Please tie together two thin wooden uprights, partway up the column of a school kit's robot arm. Without a tie they can spread or lean apart between the foot and the first cross screw, 59 mm up.

The uprights are 2.5 mm thick, with 18.8 mm between their inner faces. At this height they are 16.9 mm deep from front to rear. Each has a level slot 2.42 mm high, from the front edge to the middle; its floor is 42.5 mm above the board. A ram pivots between the uprights on the cross screw above, and its hose comes in from the rear.

Children fit this part by hand as the last piece of the column. It should stay put without glue or screws, and come out again.

Fitted by hand and held by nothing else, it has to grip by its own slots. The collar is a flat plate of 2.5 mm plywood, 16.5 x 30 mm, pushed in from the front. Its thickness is 0.08 mm more than the height of the uprights' slots.

Two slots of its own run from the rear edge to the middle, 8.25 mm deep, with their centres 21.3 mm apart. They are 2.42 mm wide, so they also pinch the uprights' thickness. Each upright is then held on both faces and can move neither in nor out.

The plate goes about 3 mm past the uprights on each side, which leaves enough wood outside the slots to take the pinch. The slot mouths flare by 0.4 mm a side, to start the push.

Laser cutting lets the slots be matched to the measured sheet, which a grip of 0.08 mm needs.

The model, in FreeCAD:

```python
"""Column collar. Origin midway between the uprights, on the collar's underside, 42.5 mm above the board; +x is to the rear."""

import FreeCAD as App
import Part
from FreeCAD import Vector

PLY = 2.5  # laser-grade basswood plywood; it varies by 0.2, and the slots are cut to each batch as measured
FIT = 0.25  # play of a tab that screws hold in its slot
SLOT = PLY + FIT
GRIP = 0.08  # a dry tab is this much larger than its slot, and is pushed in by hand
TIGHT_SLOT = PLY - GRIP
RUN = 0.1  # between faces that turn on each other, set by their screw
LEAD_IN = 0.4  # on the corners of tabs and the mouths of halving slots
BARREL_GAP = 13.6  # between the two plates that hold a ram by its flange
FOREARM_GAP = BARREL_GAP + 2 * PLY  # over the outsides of those two plates
COLUMN_GAP = FOREARM_GAP + 2 * RUN
COLLAR_L, COLLAR_W = 16.5, 30
SIDE_Y = (COLUMN_GAP + PLY) / 2


def halving(depth, width=SLOT):
    """A slot for a crossing plate, from an edge at the origin along +x, with a flared mouth."""
    half = [(-LEAD_IN, width / 2 + LEAD_IN), (0, width / 2 + LEAD_IN), (LEAD_IN, width / 2), (depth, width / 2)]
    points = [Vector(x, -y, 0) for x, y in half] + [Vector(x, y, 0) for x, y in half[::-1]]
    return Part.Face(Part.makePolygon(points + points[:1]))


collar = Part.makeBox(COLLAR_L, COLLAR_W, PLY, Vector(-COLLAR_L / 2, -COLLAR_W / 2, 0))
for s in (-1, 1):
    slot = halving(COLLAR_L / 2, TIGHT_SLOT).extrude(Vector(0, 0, PLY))
    slot.rotate(Vector(0, 0, 0), Vector(0, 0, 1), 180)
    slot.translate(Vector(COLLAR_L / 2, s * SIDE_Y, 0))
    collar = collar.cut(slot)

result = collar
Part.show(result)
```
